In a toy's cell compartment this part takes current from the positive face of an LR44 button cell, 11.6 mm across, and passes it to a soldered wire 0.6 mm thick over its insulation. The cells lie in a round-bottomed plastic trough 12.1 mm wide; heights count from its lowest point. A spring at the other end presses them on this contact with 0.5 to 1.5 N. The end of the trough has side slots 0.4 mm thick and 14 mm across, open at the top and starting at height 5, and a 0.5 by 2.7 mm slot through the 1.1 mm thick floor. The cover leaves at least 11 mm of height. Less than 0.15 A flows. Cells are changed by hand, and the contact must not lift out with them. We need 400,000 a year.

The spring is at the other end, so this contact can be a stiff flat plate. Brass 0.3 mm thick conducts and solders well, and nickel plating keeps the face clean against the cell. Pierced and blanked from strip, it needs no forming in the tool.

The plate is 9 mm wide and 10.4 mm high, which covers most of the cell's face. Two wings, 13.8 mm across, stand on the shoulders of the side slots, which keep the plate from sinking or tipping. The cells press it flat against the end wall of the trough, and that wall takes the spring's force.

A tail 2.4 mm wide passes through the floor. After insertion it is bent over by 45° with a 0.6 mm radius, which locks the contact against lifting. The tail is 4 mm long while flat, with a 1 mm hole near its tip: the wire is hooked in before soldering, so the joint does not depend on solder alone. Corners are rounded by 0.3 mm.

The part in build123d (millimetres):

```python
"""Plus contact."""

import math
from build123d import *

TROUGH_D = 12.1
CONTACT_T = 0.3
CONTACT_W = 9
PLUS_H = 10.4
CONTACT_R = 0.3
WING_W = 13.8
WING_Y = (5, 9.4)
TAIL_W = 2.4
TAIL_L = 4
TAIL_HOLE = (1, 1.2)
TAIL_BEND_Y, TAIL_BEND_R, TAIL_ANGLE = -0.95, 0.6, 45  # bent over once it is through its slot


def disc(x, y, d):
    with BuildSketch() as outline:
        with Locations((x, y)):
            Circle(d / 2)
    return outline.sketch


def shape(*points):
    return Face(Wire.make_polygon(points))


def mirrored(points):
    """A chain of points and its mirror image about x = 0, from +x to -x."""
    return [*points, *((-x, z) for x, z in points[::-1] if x)]


def contact_outline(height):
    """A plate with two wings and a solder tail; y = 0 is the bottom of the trough"""
    w, t, shoulder = CONTACT_W / 2, TAIL_W / 2, TROUGH_D / 2 - math.sqrt((TROUGH_D / 2) ** 2 - (CONTACT_W / 2) ** 2)
    tip, (foot, top) = WING_W / 2, WING_Y
    wing = ((TROUGH_D / 2 - 0.4, foot), (tip - 0.4, foot), (tip, foot + 0.8), (tip, top), (w, top))
    return mirrored(((t - 0.4, -TAIL_L), (t, -TAIL_L + 0.8), (t, 0.3), (w, shoulder), *wing, (w, height)))


def flat_contact(height, thickness):
    with BuildPart() as contact:
        with BuildSketch() as plate:
            add(shape(*contact_outline(height)))
            fillet(plate.vertices(), CONTACT_R)
            add(disc(0, TAIL_HOLE[1] - TAIL_L, TAIL_HOLE[0]), mode=Mode.SUBTRACT)
        extrude(amount=thickness, dir=(0, 0, 1))
    return contact.part


def tail_turn(thickness):
    """The axis of the tail's bend, the length of strip in the bend, and the move that takes the flat tail to where it is bent."""
    axis, used = Axis((0, TAIL_BEND_Y, -TAIL_BEND_R), (1, 0, 0)), math.radians(TAIL_ANGLE) * (TAIL_BEND_R + thickness / 2)
    return axis, used, Location(axis.position, (TAIL_ANGLE, 0, 0)) * Location(Vector(0, used, 0) - axis.position)


blank = flat_contact(PLUS_H, CONTACT_T)
thickness = CONTACT_T

axis, used, move = tail_turn(thickness)
with BuildPart() as contact:
    add(blank.split(Plane.XZ.offset(-TAIL_BEND_Y), Keep.BOTTOM))
    revolve(contact.faces().sort_by(Axis.Y)[0], axis, TAIL_ANGLE)
    add(blank.split(Plane.XZ.offset(used - TAIL_BEND_Y), Keep.TOP).moved(move))

result = contact.part
```
